- Closes the underside of a 60 g toy quadcopter and houses its battery. 100,000 a year.
- Datum: centre of the four rotors; y toward the tail, z up from the ground.
- Frame above: joint at z 19.5. Half width 15.6 at y -17, 13.2 at y 2, 14.5 at y 17, 12.9 from y 30. Ends at y -28 and 36.5, leaning 3°.
- Arms: from rotors at (±47, ±45), 38° from x in front, 33° behind; 9.4 mm wide at 21 mm, where the feet end, 11.6 at 48. Frame bosses, Ø3 with 1.1 pilots, reach z 18.6 at 31 mm from each rotor.
- Battery: 20 x 43 x 6.5 mm, 11 g, swelling to 7.2; slides in from the tail. A 2 mm foam pad grips each flank.
- Door: 1.4 mm plate on Ø2 pins at y 34.3, z 19.5; lower edge z 9.75. Latched here, freed by finger.
- Openings under 3 mm. Fall: 0.75 m.

The shell must hold a battery through a fall and still let a child take it out. I mould it in ABS with 1 mm walls, drawn downward.

A wall takes the battery's whole front end. Two straps cross above it at z 17.7, leaving 0.7 mm for swelling. The steel that forms their undersides comes through the belly, so each strap has a slot below it, 2.8 mm wide. Lands 11.5 mm from the centre leave 1.5 mm for each foam pad, and ramped guides lead the battery in.

The latch is a tongue 9 mm wide, 13.4 long and 1.6 thick, with a barb that overlaps the door by 0.7 mm. A bar stops its tip after 1.3 mm, where root strain is at most 1.5 x 1.6 x 1.3 / 13.4² = 1.7%. The gap above that bar needs the mould's only slide.

Sockets round the frame's four bosses locate the shell, and screws enter there from below.

The part in build123d (millimetres):

```python
"""Lower shell. Belly, battery bay and the arms' undersides."""

import functools
import math
from bisect import bisect
from itertools import accumulate
from build123d import *

WALL = 1.0
DRAFT = 2
SEAM = 19.5  # height of the joint between the frame above, and the lower shell and the feet below
SLIP = 0.2  # play of a peg, boss or lens in its moulded hole
CORNER_R, ROOT_R = 0.6, 0.4  # inside corners of frame and lower shell: between walls, and at the roots of ribs and bosses
ROTOR_X, ROTOR_Y = 47, 45
FRONT_ARM_ANGLE, REAR_ARM_ANGLE = 38, 33
ROTORS = {
    "front left": (1, -1, FRONT_ARM_ANGLE, 51, -1),
    "front right": (-1, -1, FRONT_ARM_ANGLE, 138, 1),
    "rear right": (-1, 1, REAR_ARM_ANGLE, 27, -1),
    "rear left": (1, 1, REAR_ARM_ANGLE, 154, 1),
}
HULL = [
    (-17, 15.6, 8.5, 32.0, 3.1, 3.6),
    (-9, 14.9, 8.5, 32.4, 3.2, 5),
    (2, 13.2, 8.5, 32.4, 3.4, 6),
    (17, 14.5, 8.5, 31.9, 3.5, 6),
    (30, 12.9, 8.5, 30.5, 3.8, 6),
    (40, 12.9, 8.5, 29.0, 3.8, 6),
]
NOSE_TIP, NOSE_SECTION_FULLNESS = -36.3, (2.8, 2.3)
NOSE_FULLNESS = (3.3, 4.5, 2.6)  # of its sides, its underside and its top
NOSE_JOINT, TAIL, END_LEAN = -28, 36.5, 3
TAIL_SHOULDER, TAIL_CROWN = 26.5, (30.5, 32.5)  # the tail's chamfer: its foot, and a point of it (y, z)
TAIL_CORNER, TAIL_CORNER_FACES = (12.9, 36.5, 21.5), (1, 1, 0.55)  # the bevel on each corner of the tail
ARM_AT_POD = (-9.3, 4.2, 23.9, 17.2)
ARM_AT_ROOT = (-48, 5.8, 25.5, 16.0)
ARM_BEVEL_TOP, ARM_BEVEL_UNDER, ARM_LEAN = 2.4, 1.3, 5
ARM_JOINT, ARM_JOINT_GAP = -21, 0.3  # the foot ends and the lower shell begins
ARM_FLANK = 1.8
SHELL_SCREW_AT = -31
ARM_SEAT = 17.6
SCREW_HEAD_D = 2.7
CLEAR_D = 1.7
BOSS_D = 3.0
CELL_SIZE = (20, 43, 6.5)
CELL_FRONT = -21
CELL_Z = 10.5
CELL_TOP = CELL_Z + CELL_SIZE[2]
CELL_SWELL = 0.7  # room under the straps for a pouch that has aged and grown by a tenth
BAY_HALF, BAY_TOP, BAY_STRAPS, STRAP_SIZE = 10.3, CELL_TOP + CELL_SWELL, (-5, 10), 1.6
BAY_GUIDES, GUIDE_LAND, GUIDE_TOP, GUIDE_RAMP, RUNNER_X = (12.6, 30.5), 2, 15, 30, 6.4
GUIDE_CORE_AT, GUIDE_CORE_D, GUIDE_CORE_DEPTH = (12.1, 11.9), 1.5, 3
PAD_SIZE = (10, 5, 2)
PAD_AT = (2.5, 14.8)
PAD_SQUEEZE = 0.5
PAD_LAND = CELL_SIZE[0] / 2 + PAD_SIZE[2] - PAD_SQUEEZE
HINGE_Y = 34.3
HINGE_PIN_D = 2
DOOR_T = 1.4
DOOR_GAP = 0.25
BELLY = HULL[-1][2]
LATCH_ROOT = 24
LATCH_TIP = 37.4
LATCH_HALF = 4.5
LATCH_T = 1.6
LATCH_SLIT = 0.9
LATCH_BARB = 0.7
LATCH_PAD, LATCH_CHEEK, LATCH_STOP, LATCH_STOP_GAP = 10.5, 2, (3, 1.4), 1.3
LATCH_Z, LATCH_TOP = BELLY + 0.05, BELLY + WALL + DOOR_GAP + LATCH_BARB


def tan(degrees):
    return math.tan(math.radians(degrees))


def polar(radius, degrees):
    return radius * math.cos(math.radians(degrees)), radius * math.sin(math.radians(degrees))


def mirrored(half):
    """A whole outline from its half at +x."""
    return [*half, *((-x, y) for x, y in reversed(half))]


def pod_place(name):
    """A pod's own frame: the rotor on z, the arm along -x."""
    side, end, angle = ROTORS[name][:3]
    x, y = polar(1, angle)
    return Location((side * ROTOR_X, end * ROTOR_Y, 0), (0, 0, math.degrees(math.atan2(end * y, side * x))))


PODS = [pod_place(name) for name in ROTORS]


def even(rows, count):
    """Rows at even steps, on curves that pass through the given ones and never overshoot them."""
    steps = [math.hypot(b[0] - a[0], max(abs(v - u) for u, v in zip(a[1:4], b[1:4]))) for a, b in zip(rows, rows[1:])]
    rates = [[(v - u) / h for u, v in zip(a, b)] for a, b, h in zip(rows, rows[1:], steps)]
    slopes = [rates[0], *([2 * p * q / (p + q) if p * q > 0 else 0 for p, q in zip(a, b)] for a, b in zip(rates, rates[1:])), rates[-1]]
    out = []
    for i in range(count):
        s, k = i * sum(steps) / (count - 1), 0
        while k < len(steps) - 1 and s > steps[k]:
            s, k = s - steps[k], k + 1
        t, h = s / steps[k], steps[k]
        out.append([(1 + 2 * t) * (1 - t) ** 2 * a + t * (1 - t) ** 2 * h * p + t * t * (3 - 2 * t) * b + t * t * (t - 1) * h * q for a, b, p, q in zip(rows[k], rows[k + 1], slopes[k], slopes[k + 1])])
    return out


def hull_arch(y, half, rise, fullness, base):
    """Half of a hull section: an arch from +x to -x that leans in from its base by the draft."""
    lean = tan(DRAFT) * abs(rise)
    turns = [k * math.pi / 400 for k in range(401)]
    heights = [math.sin(t) ** (2 / fullness) if 0 < k < 400 else 0 for k, t in enumerate(turns)]
    fine = [Vector((half - lean * h) * math.copysign(abs(math.cos(t)) ** (2 / fullness), math.cos(t)), y, base + rise * h) for t, h in zip(turns, heights)]
    run = [0, *accumulate((b - a).length for a, b in zip(fine, fine[1:]))]
    spots = [(bisect(run, s := run[-1] * k / 16) - 1, s) for k in range(1, 16)]
    points = [fine[0], *(fine[i] + (fine[i + 1] - fine[i]) * ((s - run[i]) / (run[i + 1] - run[i])) for i, s in spots), fine[-1]]
    ways = [Vector(-lean, 0, way * rise).normalized() * (run[-1] / 16) for way in (1, -1)]
    return Edge.make_spline(points, ways, parameters=list(range(17)), scale=False)


@functools.cache
def hull(inset=0.0, side=0, past=0.0):
    """The body, inset from its outer face. side 1 or -1: only what lies above or below the seam, and past it by so much."""
    rows = [(y, half - inset, bottom + inset, top - inset, *fullness) for y, half, bottom, top, *fullness in HULL]
    y, half, bottom, top, *fullness = rows[0]
    depth = y - NOSE_TIP - inset
    dome = []
    for t in (0.997, 0.985, 0.96, 0.92, 0.86, 0.78, 0.68, 0.55, 0.4, 0.2):
        wide, deep, high = [(1 - t**n) ** (1 / n) for n in NOSE_FULLNESS]
        section = [a + (b - a) * min(t / 0.68, 1) for a, b in zip(fullness, NOSE_SECTION_FULLNESS)]
        dome.append((y - depth * t, half * wide, SEAM + (bottom - SEAM) * deep, SEAM + (top - SEAM) * high, *section))
    sections = []
    for y, half, bottom, top, upper, lower in even(dome + rows, 34):
        base = SEAM - side * past
        arches = {1: hull_arch(y, half, top - base, upper, base), -1: hull_arch(y, half, bottom - base, lower, base)}
        sections.append(Wire([arches[side], Edge.make_line((-half, y, base), (half, y, base))] if side else list(arches.values())))
    return Solid.make_loft(sections)


def across(outline, half=40):
    """A side outline (y, z), drawn out across the craft."""
    with BuildPart() as prism:
        with BuildSketch(Plane.YZ):
            Polygon(*outline)
        extrude(amount=half, both=True)
    return prism.part


def behind_nose(play=0.0):
    """All that lies behind the nose's rim, which leans back."""
    y, lean = NOSE_JOINT - play, 20 * tan(END_LEAN)
    return across([(y - lean, SEAM - 20), (50, SEAM - 20), (50, SEAM + 20), (y + lean, SEAM + 20)])


def before_tail(inset=0.0):
    """All that lies ahead of the tail's leaning, chamfered end."""
    lean = tan(END_LEAN)
    shoulder = (TAIL - (TAIL_SHOULDER - SEAM) * lean, TAIL_SHOULDER)
    crown = tuple(a + 2 * (b - a) for a, b in zip(shoulder, TAIL_CROWN))
    with BuildPart() as limit:
        with BuildSketch(Plane.YZ):
            Polygon((-50, 0), (TAIL - SEAM * lean, 0), (TAIL, SEAM), shoulder, crown, (-50, crown[1]))
            if inset:
                offset(amount=-inset, kind=Kind.INTERSECTION)
        extrude(amount=40, both=True)
        fillet(limit.edges().filter_by(Axis.X).sort_by_distance((0, *shoulder))[0], 4 - inset)
        for way in (1, -1):
            at, out = [Vector(way * x, y, z) for x, y, z in (TAIL_CORNER, TAIL_CORNER_FACES)]
            split(bisect_by=Plane(at, z_dir=out).offset(-inset), keep=Keep.BOTTOM)
    return limit.part


def arm_size(x):
    """Half width, ridge and underside of the arm at x."""
    t = (x - ARM_AT_POD[0]) / (ARM_AT_ROOT[0] - ARM_AT_POD[0])
    return [a + t * (b - a) for a, b in zip(ARM_AT_POD[1:], ARM_AT_ROOT[1:])]


def arm(side, inset=0.0, start=ARM_AT_POD[0], end=ARM_AT_ROOT[0]):
    """The upper (1) or lower (-1) half of an arm: leaning flanks, bevels and a flat ridge. With inset, the room inside."""
    with BuildPart() as half_arm:
        for x in (start, end):
            half, ridge, underside = arm_size(x)
            rise, bevel = (ridge - SEAM, ARM_BEVEL_TOP) if side > 0 else (SEAM - underside, ARM_BEVEL_UNDER)
            flank = ARM_FLANK if inset and side > 0 else inset
            half, rise, bevel, past = half - flank, rise - inset, bevel + 0.4 * inset - flank, inset
            shoulder = half - (rise - bevel) * tan(ARM_LEAN)
            outline = [(half + past * tan(ARM_LEAN), -past), (shoulder, rise - bevel), (shoulder - bevel, rise)]
            with BuildSketch(Plane.YZ.offset(x)) as section:
                Polygon(*mirrored([(y, SEAM + side * z) for y, z in outline]))
                if not inset:
                    fillet(section.vertices().filter_by(lambda v: abs(v.Y - SEAM) > 0.1), 1.0)
        loft(ruled=True)
    return half_arm.part


def arm_end(x, way):
    """Cuts a lower half arm off at x with draft; way: the side that goes."""
    with BuildPart() as beyond:
        with BuildSketch(Plane.XZ):
            Polygon(*[(x + way * (z - SEAM) * tan(END_LEAN), z) for z in (10, 22)], (x + way * 3, 22), (x + way * 3, 10))
        extrude(amount=8, both=True)
    return beyond.part


def post(diameter, start, end, draft=0.75):
    """A round boss on z that has the diameter at its free end, start, and grows by the draft toward its root, end."""
    with BuildPart() as boss:
        with BuildSketch(Plane.XZ):
            Polygon((0, start), (diameter / 2, start), (diameter / 2 + abs(end - start) * tan(draft), end), (0, end))
        revolve()
    return boss.part


def rib(outline, thickness, draft=0.75):
    """A rib in the xz plane between its first two points (x, z), its free edge, and the other two, its root."""
    with BuildPart() as web:
        for (x0, z), (x1, _) in (outline[:2], outline[2:]):
            with BuildSketch(Plane.XY.offset(z)):
                with Locations(((x0 + x1) / 2, 0)):
                    Rectangle(abs(x1 - x0), thickness + 2 * abs(z - outline[0][1]) * tan(draft))
        loft(ruled=True)
    return web.part


def arm_screw_socket(x):
    """A boss in a lower half arm, whose socket locates the frame's boss; and the holes in it."""
    boss = post(BOSS_D + SLIP + 2 * WALL, SEAM, arm_size(x)[2] + 0.6)
    holes = [post(BOSS_D + SLIP + 0.1, ARM_SEAT + WALL, SEAM + 1, 3), post(SCREW_HEAD_D + 0.4, ARM_SEAT, 15), post(CLEAR_D, 15, SEAM, 0)]
    return Pos(x, 0) * boss, [Pos(x, 0) * hole for hole in holes]


def both_sides(x, y):
    return [(x, y), (-x, y)]


def hinge_bearing():
    """Half of it lies in the frame and half in the lower shell."""
    with BuildPart() as bearing:
        with Locations((0, HINGE_Y, SEAM)):
            Cylinder(HINGE_PIN_D / 2 + 0.1, 30, rotation=(0, 90, 0))
    return bearing.part


def bay_wall(y, top, thickness):
    """A wall across the belly at y."""
    return Pos(0, y) * rib([(-16, top), (16, top), (-16, 8), (16, 8)], thickness)


def bay_slot(y):
    """An air slot in the belly, under 3 mm wide; the steel that makes it also forms a strap's underside and the lead-in on its rear edge."""
    half, flare, lead_in = STRAP_SIZE / 2 + 0.12, (BAY_TOP - 7) * tan(3), 0.7
    side = [(y - half - flare, 7), (y + half + flare, 7), (y + half - 0.04, BAY_TOP + lead_in), (y + half - lead_in, BAY_TOP), (y - half, BAY_TOP)]
    return across(side) & Pos(0, y) * rib([(-BAY_HALF, BAY_TOP + 1), (BAY_HALF, BAY_TOP + 1), (-BAY_HALF - flare - 0.05, 6.5), (BAY_HALF + flare + 0.05, 6.5)], 6)


def bay_guide(y, way):
    """A guide beside the cell, with a ramp toward the door that leads the pouch in from the wall."""
    reach = 4
    with BuildPart() as guide:
        with BuildSketch(Plane.XY.offset(BELLY)):
            outline = [(BAY_HALF, y - GUIDE_LAND), (BAY_HALF + reach, y - GUIDE_LAND), (BAY_HALF + reach, y + reach / tan(GUIDE_RAMP)), (BAY_HALF, y)]
            Polygon(*[(way * u, v) for u, v in outline][::way])
        extrude(amount=GUIDE_TOP - BELLY, taper=0.75)
    return guide.part


@functools.cache
def shell_arm_room():
    """The room in a lower half arm, rounded where it meets the end wall."""
    with BuildPart() as room:
        add(arm(-1, WALL, start=ARM_JOINT))
        add(arm_end(ARM_JOINT - ARM_JOINT_GAP - WALL, 1), mode=Mode.SUBTRACT)
        fillet(room.edges(Select.NEW).sort_by(Axis.Z)[:-1], CORNER_R)
    return room.part


with BuildPart() as shell:
    add(hull(0, -1))
    add(behind_nose(), mode=Mode.INTERSECT)
    add(before_tail(), mode=Mode.INTERSECT)
    with Locations(*PODS):
        add(arm(-1, start=ARM_JOINT + 1) - arm_end(ARM_JOINT - ARM_JOINT_GAP, 1))
    fillet(shell.edges(Select.NEW), CORNER_R)
    add(hull(WALL, -1, 1), mode=Mode.SUBTRACT)
    # Bay: a wall that takes the cell's whole front end, and two straps over the cell
    for y, top, thickness, root in ((CELL_FRONT - WALL / 2 - 0.1, CELL_TOP, WALL, CORNER_R), *[(y, BAY_TOP + STRAP_SIZE, STRAP_SIZE, ROOT_R) for y in BAY_STRAPS]):
        add(hull(WALL / 2, -1) & bay_wall(y, top, thickness))
        fillet(shell.edges(Select.NEW).sort_by(SortBy.LENGTH)[-2:], root)
    with Locations(*PODS):
        add(shell_arm_room(), mode=Mode.SUBTRACT)
    boss, holes = arm_screw_socket(SHELL_SCREW_AT)
    with Locations(*PODS):
        add(boss)
    fillet(shell.edges(Select.NEW), ROOT_R)
    with Locations(*PODS):
        add(holes, mode=Mode.SUBTRACT)
    # A thick floor at the latch's root, lands for the foam pads, and ramped guides
    ribs = [bay_wall(LATCH_ROOT - LATCH_PAD / 2 + 0.2, LATCH_Z + LATCH_T, LATCH_PAD)]
    land_top = PAD_AT[1] + PAD_SIZE[1] / 2 + 0.2
    for way in (1, -1):
        ribs += [Pos(0, sum(BAY_STRAPS) / 2) * rib([(way * (PAD_LAND + 0.03), land_top), (way * 16, land_top), (way * (PAD_LAND - 0.07), 8), (way * 16, 8)], BAY_STRAPS[1] - BAY_STRAPS[0])]
        ribs += [bay_guide(y, way) for y in BAY_GUIDES]
    add([hull(WALL / 2, -1) & solid for solid in ribs])
    # The inner guides are cored, so that the flank does not sink
    with Locations(*both_sides(*GUIDE_CORE_AT)):
        add(post(GUIDE_CORE_D, GUIDE_TOP - GUIDE_CORE_DEPTH, GUIDE_TOP + 0.1), mode=Mode.SUBTRACT)
    # Two runners carry the cell over the latch, and stop the door
    runner = [(CELL_FRONT - WALL / 2, 9.3), (HINGE_Y - DOOR_T / 2, 9.3), (HINGE_Y - DOOR_T / 2 - 0.03, CELL_Z), (CELL_FRONT - WALL / 2, CELL_Z)]
    with Locations(*both_sides(RUNNER_X, 0)):
        add(across(runner, WALL / 2))
    add([*map(bay_slot, BAY_STRAPS), hinge_bearing()], mode=Mode.SUBTRACT)
    # The door's latch: a tongue between two slits, with a square barb and a ramp that a fingernail presses down
    with Locations((0, LATCH_ROOT, BELLY - 1)):
        Box(2 * (LATCH_HALF + LATCH_SLIT), LATCH_TIP - LATCH_ROOT, 3, align=(Align.CENTER, Align.MIN, Align.MIN), mode=Mode.SUBTRACT)
    sill, hook, back = HINGE_Y - DOOR_T / 2 - DOOR_GAP, HINGE_Y + DOOR_T / 2 + DOOR_GAP, LATCH_Z + WALL
    add(across([(LATCH_ROOT, LATCH_Z), (LATCH_TIP, LATCH_Z), (LATCH_TIP, back), (LATCH_TIP - 0.5, back), (hook + 0.4, LATCH_TOP), (hook, LATCH_TOP), (hook, back),
                (sill, back), (sill - 1.5, LATCH_Z + LATCH_T), (LATCH_ROOT, LATCH_Z + LATCH_T)], LATCH_HALF))
    # A bar between two cheeks stops the tongue's tip before it takes a set
    stop_front, stop_top = LATCH_TIP - LATCH_STOP[0], LATCH_Z - LATCH_STOP_GAP
    skid, inside = stop_top - LATCH_STOP[1], BELLY + 0.7
    with Locations(*both_sides(LATCH_HALF + LATCH_SLIT + LATCH_CHEEK / 2, 0)):
        add(across([(stop_front - 6, inside), (stop_front, skid), (LATCH_TIP, skid), (LATCH_TIP, back), (hook, back), (hook, inside)], LATCH_CHEEK / 2))
    add(across([(stop_front, skid), (LATCH_TIP, skid), (LATCH_TIP, stop_top), (stop_front, stop_top)], LATCH_HALF + LATCH_SLIT))

result = shell.part
```
